Protect the main control board of a driverless tractor.

- Board: 100 × 70 mm, held by four M3 screws on a 90 × 60 mm pattern, on 5 mm spacers. Its connectors are on the two short edges.
- Cables: two bought panel sockets, M32 × 1.5 and M20 × 1.5, with 9 mm of thread. They face opposite ways along the board, 28 mm above the mounting surface. Their inner leads end in plugs that must pass through the threaded holes.
- Mounting: flat aluminium lid with two M5 holes, 140 mm apart across the board's length.
- Room: 220 × 180 mm, 90 mm high.
- A flat cover must come off for board changes.
- Hose washing, condensation and constant vibration.
- 100 a year.

At 100 a year a casting die would not pay, so the case is milled from a sawn block of 6061-T6.

It is 170 × 120 × 52 mm. The 146 × 96 mm pocket leaves 23 mm at each end of the board for plugs and bending leads. The 12 mm walls take the sockets' full 9 mm of thread. They also leave width on top for a groove, 4 mm wide and 2.3 mm deep, for a 3 mm O-ring.

The pocket's corners have a 20 mm radius. A stout cutter can run round them, and the cover's four M5 holes fit in the corners outside the seal.

The floor is 10 mm thick. The board's M3 holes stop 2.5 mm short of the underside, so no water can enter there. The floor extends 18 mm on both long sides for the mounting screws.

One long wall has an M12 × 1.5 threaded hole for a bought membrane breather. Without it, when a hose cools the case from 60 to 15 °C, the pressure inside would fall by about 14 kPa. That would draw water past the seals, and damp that had entered would stay and condense on the board. The hole is 28 mm above the mounting surface and 40 mm along from the mounting screw, so the breather leaves room for the screw's key. As a breather cannot prevent all dew, the board's designer is asked for a protective acrylic lacquer, 0.03 to 0.1 mm thick, with the connectors masked.

CAD program (CadQuery, mm):

```python
"""Controller case. Sealed by an O-ring under its lid, it breathes through a membrane; the board's plugs pass in through the threads of the two sockets."""

import cadquery as cq

SIDES = (-1, 1)  # along X: the M32 socket's end, the M20 socket's end
UP = (True, True, False)

GROOVE = {2: (2.7, 1.6), 3: (4, 2.3), 5: (6, 4)}  # width and depth for each O-ring cord: 20 to 23% squeeze
VCU_CASE = (170, 120, 52)
VCU_WALL = 12
VCU_FLOOR = 10
VCU_BREATHER = (12, 40)  # M12 x 1.5, and how far along the wall it is from the mounting screw
VCU_POSTS, VCU_CORNERS, VCU_EARS, VCU_PORTS, VCU_PORT_Z = (90, 60), (156, 106), [(0, -70), (0, 70)], (32, 20), 28


def controller_line(out, z, height):
    """The case's pocket, grown by so much."""
    length, width = (size - 2 * (VCU_WALL - out) for size in VCU_CASE[:2])
    return cq.Workplane(origin=(0, 0, z)).box(length, width, height, centered=UP).edges("|Z").fillet(20 + out)


def groove(out, cord, top):
    wide, deep = GROOVE[cord]
    outer, inner = (controller_line(out + side * wide / 2, top - deep, deep) for side in (1, -1))
    return outer.cut(inner)


long, wide, high = VCU_CASE
part = (
    cq.Workplane()
    .box(long, wide, high, centered=UP)
    .union(cq.Workplane().box(long, wide + 36, VCU_FLOOR, centered=UP))
    .cut(controller_line(0, VCU_FLOOR, high))
    .cut(groove(5, 3, high))
)

part = (
    part
    .cut(cq.Workplane(origin=(0, 0, 2.5)).rarray(*VCU_POSTS, 2, 2).circle(3 / 2).extrude(VCU_FLOOR - 2.5))
    .cut(cq.Workplane(origin=(0, 0, high - 14)).rarray(*VCU_CORNERS, 2, 2).circle(5 / 2).extrude(14))
    .cut(cq.Workplane().pushPoints(VCU_EARS).circle(5.5 / 2).extrude(VCU_FLOOR))
)

for d, side in zip(VCU_PORTS, SIDES):
    port = cq.Workplane("YZ", origin=(side * long / 2, 0, VCU_PORT_Z)).circle(d / 2).extrude(VCU_WALL + 1, both=True)
    part = part.cut(port)

breather = (
    cq.Workplane("XZ", origin=(VCU_BREATHER[1], wide / 2, VCU_PORT_Z))
    .circle(VCU_BREATHER[0] / 2)
    .extrude(VCU_WALL + 1, both=True)
)

result = part.cut(breather)
```
